Design the hub that joins a driven axle to a stock 8 inch wheel on a concrete-site vehicle. Yearly need: 300.

Take distances outward from the spacer sleeve on which the hub's inner end stands:
- The axle is 25 mm in diameter up to 36 mm, then an M16 thread. Its key is 8 mm wide and 32 mm long with round ends, from 2 to 34 mm, and its top is 15.5 mm from the axis.
- A thick washer, 45 mm across, and a nut clamp the hub endwise.
- The wheel's disc is 4 mm thick and seats at 28 mm. It has a 63 mm centre bore and four M10 bolts on a 100 mm circle.
- A fixed bearing housing, 64 mm across, ends 2 mm inboard of the sleeve's end, with a lip seal in its mouth.

Peak torque is 130 N m, and the wheel may carry 1.4 kN. Wet cement everywhere.

Torque comes in through one key, so the keyway settles the material. At 130 N m the key pushes with 130 / 0.0125 = 10.4 kN. On 24 mm of straight flank, 3 mm high, that is 144 MPa, which C45 bears.

The hub is turned from a sawn blank and the keyway broached right through. It is 38 mm long, 2 mm beyond the axle's 25 mm part, so the washer clamps the hub and not the axle's shoulder.

The flange is 122 mm across and 10 mm thick, tapped through for the M10 bolts: over six turns of thread, with no loose nuts behind. A 62.8 mm pilot centres the wheel, so the bolts only clamp it. The barrel is 64 mm across, like the housing's mouth, and covers the seal with a 2 mm gap. A 3 mm radius eases the corner between barrel and flange.

The model, in build123d:

```python
"""Rear hub. z runs outward along the axle from the vehicle's middle; the sleeve's end, from which the brief counts, is at z = 314."""

import math
from build123d import *

X, Y, Z = Vector(1, 0, 0), Vector(0, 1, 0), Vector(0, 0, 1)
BASE = (Align.CENTER, Align.CENTER, Align.MIN)
WHEEL_Y = 346
DISC_T = 4
WHEEL_PCD = 100
HUB_PILOT = 63
HUB_FLANGE = 122
HUB_FLANGE_T = 10
HUB_FACE_Y = WHEEL_Y - DISC_T
AXLE_D = 25
KEY_W = 8
KEYWAY_TOP = 15.8
REAR_HUB_Y = 314
CAP_Y = 350


def at(x, y, z, up=Z, along=None):
    """A place whose z axis is up and whose x axis is along."""
    return Plane((x, y, z), along or (Y if abs(up.X) > 0.9 else X), up).location


def outline(points):
    """A flat face through (x, y) or (x, y, corner radius)."""
    corners = []
    for before, point, after in zip(points[-1:] + points, points, points[1:] + points[:1]):
        p, r = Vector(*point[:2]), point[2] if len(point) > 2 else 0
        a, b = (Vector(*before[:2]) - p).normalized(), (Vector(*after[:2]) - p).normalized()
        half = math.radians(a.get_angle(b)) / 2
        corners.append((p + a * (r / math.tan(half)), p + (a + b).normalized() * (r / math.sin(half) - r), p + b * (r / math.tan(half))) if r else (p,))
    edges = []
    for corner, following in zip(corners, corners[1:] + corners[:1]):
        if len(corner) == 3:
            edges.append(Edge.make_three_point_arc(*corner))
        if (following[0] - corner[-1]).length > 1e-6:
            edges.append(Edge.make_line(corner[-1], following[0]))
    face = Face(Wire(edges))
    return face if face.normal_at().Z > 0 else -face


def lathe(points):
    """A half section through (radius, z), to revolve about z."""
    return Plane.XZ * outline(points)


def circle_of(count, across, start=0):
    return [(across / 2 * math.cos(a), across / 2 * math.sin(a)) for a in (math.radians(start + k * 360 / count) for k in range(count))]


def cut_holes(face, spots, section):
    """Cuts a hole of that (radius, depth) section into the piece being built, at each spot of face."""
    tool = Solid.revolve(lathe([(0, 0), *((r, -depth) for r, depth in section), (0, -section[-1][1])] if section[-1][0] else [(0, 0), *((r, -depth) for r, depth in section)]), 360, Axis.Z)
    add([face * Pos(*spot) * tool for spot in spots], mode=Mode.SUBTRACT)


def drill(face, spots, d, depth):
    cut_holes(face, spots, [(d / 2, 0), (d / 2, depth)])


def hub_outside(barrel, start, end):
    """Half section of a hub: its barrel, the wheel flange and the pilot for a 63 mm rim bore."""
    back, flange, pilot = HUB_FACE_Y - HUB_FLANGE_T, HUB_FLANGE / 2, HUB_PILOT / 2 - 0.1
    return [(barrel - 1, start), (barrel, start + 1), (barrel, back, 3), (flange - 0.5, back), (flange, back + 0.5), (flange, HUB_FACE_Y), (pilot, HUB_FACE_Y), (pilot, end - 1), (pilot - 1, end)]


r, end = AXLE_D / 2 + 0.015, CAP_Y + 2
with BuildPart() as hub:
    revolve(lathe([*hub_outside(32, REAR_HUB_Y, end), (r + 0.5, end), (r, end - 0.5), (r, REAR_HUB_Y + 0.5), (r + 0.5, REAR_HUB_Y)]), Axis.Z)
    drill(at(0, 0, HUB_FACE_Y), circle_of(4, WHEEL_PCD), 10, HUB_FLANGE_T)
    with Locations((KEYWAY_TOP / 2, 0, REAR_HUB_Y)):
        Box(KEYWAY_TOP, KEY_W, end - REAR_HUB_Y, align=BASE, mode=Mode.SUBTRACT)

result = hub.part
```
